Job: enclose the pump driver under the drone's tail deck and carry the rear radar.

Datum is the deck's underside, at the driver's centre; y points rearward. The driver is potted, 110 mm wide, 46 mm long and 30 mm high, and is stuck to the deck. The deck has M4 nuts at x = ±104, y = -14 and 4. Frame bolts leave room only to y = -35 in front. The deck's rear edge lies at y = 42 in the middle and slopes to y = 34 at x = ±96, under the tail cover.

The radar's back is flat, 110 x 70 mm, with M4 threads 30 mm either side of its centre and a cable there. Its centre must lie 94 mm below the deck, and it looks rearward within 5 degrees of level. It weighs 130 g. Two pump cables, 4.5 mm thick, leave downward at y = -11 and end in plugs 14 mm across.

Spray and washing water come from below. One per aircraft, 2,000 a year.

The radar fixes the depth. Its lower edge comes 129 mm below the deck, so the box is 136 mm deep, and the radar sits just above the rounded bottom edge. At the top the box is 192 mm wide and 77 mm long, from y = -33 to 44, which clears the frame bolts and the driver. Toward its rear corners it reaches past the deck's edge and leaves gaps of up to 5.5 mm under the tail cover. Some water can get in there, which the potted driver stands.

A box this deep needs generous draft to leave its core, so I give it 3 degrees. The rear wall then tips the radar 3 degrees downward, within its 5.

Two ears, 3 mm thick, reach out to the deck's nuts, so four screws from below hold the housing. The rear wall has two 4.5 mm screw holes and an 8 mm cable hole. A 20 mm hole in the floor lets the pump cables out and water drain. The cables' 14 mm plugs must pass it too, or the housing can't come off over them. The second plug to pass needs 14 + 4.5 = 18.5 mm beside the other cable, so a 14 mm hole would be 4.5 mm too small. The hole's centre lies at y = -9, 2 mm behind the cables, which keeps it 1 mm clear of the rounded edge in front.

Glass-filled nylon with a 2.5 mm wall holds the light radar steady. It is injection moulded, open at the top, and the radar's holes are drilled afterwards.

The part in CadQuery (millimetres):

```python
"""Tail housing. The brief's datum lies at y = 296, z = 454 here; z points up."""

import math
import cadquery as cq

BOTH = (1, -1)
CLEAR = {3: 3.4, 4: 4.5, 5: 5.5, 6: 6.6}  # ISO 273


def tan(angle):
    return math.tan(math.radians(angle))


DECK_T = 3
DRAFT = 1
WALL = 2.5
TAIL_RIM = 457
BOX_HALF, BOX_FROM, BOX_TO, BOX_LOW, BOX_DRAFT, BOX_SCREWS = 96, 263, 340, 318, 3, [(s * 104, y) for s in BOTH for y in (282, 300)]
REAR_RADAR_Z, REAR_RADAR_SCREW_X = 360, 30
REAR_RADAR = cq.Plane(
    origin=(0, BOX_TO - (TAIL_RIM - DECK_T - REAR_RADAR_Z) * tan(BOX_DRAFT), REAR_RADAR_Z),
    xDir=(1, 0, 0),
    normal=(0, 1, -tan(BOX_DRAFT)),
)


def slab(x0, x1, y0, y1, z0, z1, r, draft):
    """A round-cornered block from z0 to z1, narrowing by the draft on its way."""
    outline = cq.Sketch().rect(x1 - x0, y1 - y0).vertices().fillet(r)
    return (
        cq.Workplane("XY", origin=((x0 + x1) / 2, (y0 + y1) / 2, z0))
        .placeSketch(outline)
        .extrude(z1 - z0, taper=draft)
    )


def tail_housing_form(inset):
    return (
        slab(inset - BOX_HALF, BOX_HALF - inset, BOX_FROM + inset, BOX_TO - inset,
             TAIL_RIM - DECK_T, BOX_LOW + inset, 16 - inset, BOX_DRAFT)
        .faces("<Z")
        .edges()
        .fillet(6 - inset)
    )


def tail_housing_moulding():
    top = TAIL_RIM - DECK_T
    flange = slab(-BOX_HALF - 15, BOX_HALF + 15, BOX_FROM + 12, BOX_FROM + 46, top, top - 3, 5, DRAFT)
    screws = cq.Workplane("XY", origin=(0, 0, top)).pushPoints(BOX_SCREWS).circle(CLEAR[4] / 2).extrude(-3)
    return tail_housing_form(0).union(flange).cut(tail_housing_form(WALL)).cut(screws)


radar_screws = (
    cq.Workplane(REAR_RADAR)
    .pushPoints([(s * REAR_RADAR_SCREW_X, 0) for s in BOTH])
    .circle(CLEAR[4] / 2)
    .extrude(WALL + 0.3, both=True)
)
radar_cable = cq.Workplane(REAR_RADAR).circle(8 / 2).extrude(WALL + 0.3, both=True)
# passes a pump cable's 14 mm plug beside the other cable
pump_cable = cq.Workplane("XY", origin=(0, 287, BOX_LOW)).circle(20 / 2).extrude(WALL + 0.3, both=True)

result = tail_housing_moulding().cut(radar_screws).cut(radar_cable).cut(pump_cable)
```
